We need a lifting point for the columns of a heavy test stand. Each column has four. Two stand on its flat, 31.75 mm thick head plate, 680 mm apart, and carry the whole column, about 2.7 t, from a spreader beam, so the pull is straight up. The other two sit low on the backs of two 101.6 mm square tubes with 7.94 mm walls, and serve for hauling and tying down. One design should do for both places.

The hall's shackles have 32 mm pins, and their eyes are 70 mm across. The pin's axis runs parallel to the seat. Indoor use, painted with the column. Sixteen a year.

Two lugs share 2.7 t, so each takes 13.2 kN. A flat ear of 12.7 mm S355 plate, plasma-cut and welded on by its foot, is enough.

The hole is 36 mm, which lets a 32 mm pin in easily. The round end has a 35 mm radius, so 17 mm of steel stands on each side of the hole: 13,200/(2 × 17 × 12.7) = 31 MPa.

The hole's centre is 55 mm above the seat. A shackle eye reaches 35 mm down from there and leaves 20 mm for the weld. From the round end the sides run straight out to a foot 100 mm long, which gives the seams their length. Across its plane the plate is weak, so on the head plate it relies on the spreader beam. The two low lugs have no such beam: ropes and lashings there must pull in the plane of the plate, never sideways.

CAD program (FreeCAD, mm):

```python
"""Lifting lug."""

import math
import FreeCAD as App
import Part
from FreeCAD import Vector


def polar(radius, angle):
    return radius * math.cos(math.radians(angle)), radius * math.sin(math.radians(angle))


LUG_T, LUG_R, LUG_HOLE, LUG_RISE, LUG_FOOT = 12.7, 35, 36, 55, 100


def tangent_point(radius, point, side):
    """Where a line from a point touches a circle about the origin."""
    return polar(radius, math.degrees(math.atan2(point[1], point[0]) + side * math.acos(radius / math.hypot(*point))))


def ear(radius, foot, rise):
    """A round end about the origin, on a foot that lies below it."""
    touch = tangent_point(radius, (foot / 2, -rise), 1)
    left, right = Vector(-touch[0], touch[1], 0), Vector(touch[0], touch[1], 0)
    sides = Part.makePolygon([left, Vector(-foot / 2, -rise, 0), Vector(foot / 2, -rise, 0), right])
    arc = Part.Arc(right, Vector(0, radius, 0), left).toShape()
    return Part.Face(Part.Wire(sides.Edges + [arc]))


def make_lifting_lug():
    part = ear(LUG_R, LUG_FOOT, LUG_RISE).extrude(Vector(0, 0, LUG_T))
    return part.cut(Part.makeCylinder(LUG_HOLE / 2, LUG_T))


result = make_lifting_lug()
Part.show(result)
```
